- Closes the free end of a floor robot's brush roller and carries its bearing pin.
- Datum: the end face of the roller's core, distances positive outward, on the axis.
- Core: 22 mm outside, bore 16 mm, narrowing inward by 0.6 degrees a side.
- Blades and bristle rows: their feet reach 24 mm across, and the blades proper stop 3.3 mm short of the end. The feet must not peel out.
- Pin: steel, 4 mm, 12 mm long, its inner half knurled, from −3 to 9 mm.
- Ball bearing on the pin: inner ring 4 to 5.6 mm across, its face at 4.5 mm. Shields beside the ring must not be touched.
- Bearing's housing: starts at 4 mm, with an 8.9 mm hole.
- Load: 12.5 N at the roller's rim when it jams, half of it here. About 1,100 rpm, with hair and grit.
- Yearly need: 100,000.

One small ABS moulding does three jobs: it plugs the core, grips the pin and ties down the ends of the blades.

A hollow spigot of 15.94 mm enters the bore by 4 mm and centres the cap. ABS is chosen because it welds well to a core of the same material. The flange is 27 mm across, and its rim reaches 3 mm back over the 24 mm feet, with 0.05 mm of room all round. The feet can't lift when a blade catches.

The pin sits in a 3.94 mm hole, a press fit of 0.06 mm over 7.5 mm of length, and its knurl bites along the inner 6 mm, which is ample for 6 N. Inside, an 8 mm hub supports it.

Outside, the hub is 7 mm across, then steps down to 5.6 mm for the last 0.3 mm. Only that step touches the bearing, and it matches the inner ring, so the shields stay free. The flange ends 2 mm short of the housing. The gate sits on the flange's edge.

The model, in CadQuery:

```python
"""Idle cap."""

import cadquery as cq

WALL = 2
DRAFT = 0.6
CORE_BORE = 16
FOOT_R = 12
CAP_LAP = 3
FLANGE_D = 27
IDLE_BEARING = (4, 9, 4)


def disc(diameter, start, end, angle=0):
    """Disc from height start to end. It narrows toward the end by the draft angle."""
    return (
        cq.Workplane("XY", origin=(0, 0, start))
        .circle(diameter / 2)
        .extrude(end - start, taper=angle)
    )


def roller_cap():
    """Flange and spigot of an end cap; z points away from the roller."""
    return (
        disc(FLANGE_D, WALL, -CAP_LAP, DRAFT)
        .cut(disc(2 * FOOT_R + 0.1, -CAP_LAP, 0))
        .union(disc(CORE_BORE - 0.06, 0, -4, DRAFT))
        .cut(disc(CORE_BORE - 3, -4, 0, DRAFT))
    )


cap = (
    roller_cap()
    .union(disc(8, 0, -4, DRAFT))
    .union(disc(7, WALL, WALL + 2.2))
    .union(disc(5.6, WALL + 2.2, WALL + 2.5))  # bears on the inner ring only
    .cut(disc(IDLE_BEARING[0] - 0.06, -4, WALL + 2.5))
)

result = cap
```
